When a needle pierces a vial, it presses the turning rack down with up to 75 N. This part stands on the deck right under the needle and holds the roller that stops the rack from sagging.

Zero is on the deck's top face, under the needle; y points away from the rack's axis. The rack's flat underside passes at z 10. The roller must stop 0.2 mm short of it. The roller is a small ball bearing, bore 4, outside 9, width 4 mm, on a 4 × 12 mm dowel that lies along y. Two M4 screws come up through the deck at x ±12, y 0, and reach 8.5 mm above it. Nuts and screw ends under the rack pass at y −16 and beyond, down to z 7.

Spilled solvent can collect here. Make 120 a year.

The roller's place follows from the rack: its top is at 10 − 0.2 = 9.8 mm, so the dowel's hole lies 9.8 − 4.5 = 5.3 mm above the deck.

The body is a block of 32 × 12 × 8.5 mm, milled from aluminium 6061-T6 and anodised against spills. Its top stays 1.5 mm under the rack, and the screws use its full height. A slot of 15 × 4.5 mm goes right through, so the roller turns freely and clears the deck by 0.8 mm.

The dowel is pressed into a reamed 3.97 mm hole and is held for 3.75 mm on each side of the slot. At 75 N the pressure there is 75 / (2 × 3.75 × 4) = 2.5 MPa, which is low for aluminium. Between slot and thread 2.5 mm of metal remains.

The deck closes the slot from below, so without a drain spilled solvent would stand in it up to 8.5 mm deep and soak the bearing. A groove 3 mm wide and 1.5 mm deep therefore runs across the underside, along y at x 0, and lets the solvent run out at both sides. Under the dowel's hole 1.8 mm of metal remains. It bridges the groove on 2 × 3.75 = 7.5 mm of length, and at 75 N it bends at (75 × 3 / 4) / (7.5 × 1.8² / 6) = 14 MPa, which is low too.

The part in build123d (millimetres):

```python
"""Support pad. Carries the roller in its slot, on a pin that points at the rack's axis."""

from build123d import *

DOWEL_FIT = 0.03  # the dowel's reamed hole is so much smaller, as it is pressed in
DECK_Z = 70
RACK_Z = 80
ROLLER, ROLLER_GAP = (4, 9, 4), 0.2  # a sealed 684 under the needle's station takes the piercing force, and rolls where the rack's underside touches it
ROLLER_Z = RACK_Z - ROLLER_GAP - ROLLER[1] / 2
PAD, PAD_CORNER, PAD_SLOT, PAD_HOLES = (32, 12, 8.5), 2, (15, 4.5), (-12, 12)
PAD_DRAIN = (3, 1.5)  # width and depth of the groove that lets spilled solvent out of the slot
ROLLER_PIN_HOLE = ROLLER[0] - DOWEL_FIT

with BuildPart() as pad:
    with BuildSketch():
        RectangleRounded(*PAD[:2], PAD_CORNER)
        SlotOverall(*PAD_SLOT, mode=Mode.SUBTRACT)
    extrude(amount=PAD[2])
    with Locations(*[(x, 0, PAD[2]) for x in PAD_HOLES]):
        Hole(4 / 2)
    with Locations(Location((0, 0, ROLLER_Z - DECK_Z), (90, 0, 0))):
        Cylinder(ROLLER_PIN_HOLE / 2, PAD[1], mode=Mode.SUBTRACT)
    Box(PAD_DRAIN[0], PAD[1], PAD_DRAIN[1], align=(Align.CENTER, Align.CENTER, Align.MIN), mode=Mode.SUBTRACT)

result = pad.part
```
